Design the carrier for the key insert in a door handle. Datum: the key's axis, y up, z out from the door's face.

It sits on four posts at x ±9.5, y ±18, z 16, with 2.9 mm screws. The insert's 9 mm shank turns in it, sealed by a 9 x 1.5 O-ring, and the insert's head rests on it at z 22. Below, a driver turns with the insert, between z 13.8 and 15.8. It has a hub of 6.5 mm radius and two opposite lobes, 6 mm wide and 14 mm long from the axis. It must stop at 0 degrees, with the lobes along x, and at 45 degrees anticlockwise as seen from the front, against 2.5 Nm.

A bolt's two walls slide below z 15.8, no nearer than y -12 below and 6.5 above. Its spring, up to y 29.5, needs covering. The piece should centre the closed lever's hollow, 30 mm wide at z 16. 3,000 a year; splashed.

I make this a flat cover with a drum on it, moulded in PA6-GF30, which is stiff and takes the driver's knocks.

The cover is 29 mm wide, so the lever comes down over it with about 0.5 mm each side. It is 54 mm long and set 5.5 mm upward, which carries it past the spring's end. The drum, 15.5 mm across, rises to z 22 and gives the shank a bearing in a 9.2 mm bore. Its top has a pocket 11.4 mm wide and 2 mm deep. That leaves the 1.5 mm ring 1.2 mm, a squeeze of 20%.

Under the cover hangs an arc between radii of 7 and 11 mm. It passes round the driver's hub and stays clear of the bolt. One end stops a lobe at 0 degrees, the other end stops the opposite lobe at 45. At 8.5 mm out, 2.5 Nm makes 294 N; on 4.2 x 2 mm of contact that is 35 MPa.

The model, in CadQuery:

```python
"""Lock adapter. Carries the insert, covers the bolt and centres the lever."""

import cadquery as cq

DRAFT = 1
ROOT_R = 0.6
PLAY = 0.2
SIDE_DRAFT = 2
INSERT_D = 16.5
WALL = 2.5
SMALL_HOLE = 3.2
KEY_TURN = 45
SHANK_D = 9
INSERT_SEAT = 22
ADAPTER_Z = 16
RING_CORD = 1.5
ADAPTER_SCREWS = [(x, y) for x in (-9.5, 9.5) for y in (-18, 18)]
HUB_R = 6.5
LOBE_L = 14
LOBE_W = 6
THROW = 5

base = cq.Workplane("XY", origin=(0, 0, ADAPTER_Z))

outline = cq.Sketch().rect(29, 54).vertices().fillet(3)
adapter = (
    cq.Workplane("XY", origin=(0, 5.5, ADAPTER_Z))
    .placeSketch(outline)
    .extrude(WALL, taper=SIDE_DRAFT)
)
boss = base.circle(INSERT_D / 2 - 0.5).extrude(INSERT_SEAT - ADAPTER_Z, taper=DRAFT)
adapter = adapter.union(boss)

# the inside corner at which the boss rises from the plate
root = cq.selectors.BoxSelector(
    (-INSERT_D / 2, -INSERT_D / 2, ADAPTER_Z + WALL - 0.1),
    (INSERT_D / 2, INSERT_D / 2, ADAPTER_Z + WALL + 0.1),
    boundingbox=True,
)
adapter = adapter.edges(root).fillet(2 * ROOT_R)

# the ends of this arc stop the driver
stop = base.circle(HUB_R + THROW - 0.5).circle(HUB_R + 0.5).extrude(-WALL)
for end in (0, KEY_TURN):
    side = (
        base.center(0, -(LOBE_W + LOBE_L) / 2)
        .rect(2 * LOBE_L, LOBE_L)
        .extrude(-WALL)
        .rotate((0, 0, 0), (0, 0, 1), end)
    )
    stop = stop.intersect(side)
adapter = adapter.union(stop)

adapter = (
    adapter.faces(">Z")
    .workplane(origin=(0, 0, INSERT_SEAT))
    .cboreHole(SHANK_D + PLAY, SHANK_D + 1.6 * RING_CORD, 2)
)
adapter = (
    adapter.faces(">Z")
    .workplane(origin=(0, 0, INSERT_SEAT))
    .pushPoints(ADAPTER_SCREWS)
    .hole(SMALL_HOLE)
)

result = adapter
```
